We need a stand for the tether's electrical socket at the stern of a small underwater vehicle, 60 a year. It sits on a flat plastic deck and is held from below by two M5 screws, 36 mm apart across the vehicle and 9.5 mm in from the deck's stern edge, where the foam ends too.

The socket has a 22 mm barrel. From the face of its 27 mm hexagon to its tip it measures 37 mm, and nut and plug need the last 18 mm. The plug's locking sleeve is 30 mm across and has to turn by hand. A notch in the foam gives you 56 mm of width and 41 mm of height above the deck. The tether's pull is taken elsewhere, so expect only plugging forces and the odd knock, in salt water.

The socket leaves 37 - 18 = 19 mm for the wall it clamps, so the block is routed from 19.05 mm acetal sheet. Acetal doesn't corrode beside the socket's metal nut, barely swells in water and holds a thread well.

The bore is 22.3 mm, 17 mm above the deck. That height clears the hexagon's corners by 1.4 mm. The 30 mm sleeve turns aft of the deck's edge, with room for fingers all round. The block is 50 mm wide and 38 mm high, leaving almost 10 mm of material over the bore and room in the notch. Its top corners are rounded to 16 mm.

Two M5 threads, 14 mm deep, enter the foot 18 mm each side of centre. They run up beside the bore with over 4 mm of plastic between, and lie in the middle of the thickness, which brings the block's outer face flush with the deck's edge.

CAD program (FreeCAD, mm):

```python
"""Tether block. The deck is at y = 0 and y points up; z points aft and x to starboard."""

import FreeCAD as App
import Part
from FreeCAD import Vector

PITCH = {2: 0.4, 3: 0.5, 4: 0.7, 5: 0.8, 6: 1, 8: 1.25}
SIDES = (-1, 1)  # port, starboard
FITTING_T, FITTING_UP, FITTING_SCREW, FITTING_H = 19.05, 17, 18, 38
FITTING_D = 22


def turned(*corners):
    """The half section of a round piece, from corners (diameter, z)."""
    points = [Vector(d / 2, 0, z) for d, z in corners]
    return Part.Face(Part.makePolygon(points + points[:1]))


def tap_drill(d, depth, pitch=None):
    """Size and depth of the hole that is drilled for a blind thread."""
    pitch = pitch or PITCH[d]
    return round(d - pitch + 0.02, 1), depth + 2 * pitch


def tapped(d, depth, pitch=None):
    """The room of a blind tapped hole under z = 0, with its drill's point."""
    core, deep = tap_drill(d, depth, pitch)
    section = turned((0, 1), (d, 1), (d, -depth), (core, -depth), (core, -deep), (0, -deep - 0.3 * core))
    return section.revolve(Vector(0, 0, 0), Vector(0, 0, 1), 360)


block = Part.makeBox(50, FITTING_H, FITTING_T, Vector(-25, 0, 0))
top_corners = [
    e for e in block.Edges
    if e.CenterOfMass.y > FITTING_H - 0.01 and abs(e.CenterOfMass.x) > 25 - 0.01
]
block = block.makeFillet(16, top_corners)

block = block.cut(Part.makeCylinder(FITTING_D / 2 + 0.15, FITTING_T + 2, Vector(0, FITTING_UP, -1)))

for s in SIDES:
    place = App.Placement(Vector(s * FITTING_SCREW, 0, FITTING_T / 2), App.Rotation(Vector(1, 0, 0), 90))
    block = block.cut(tapped(5, 14).transformed(place.toMatrix()))

result = block
Part.show(result)
```
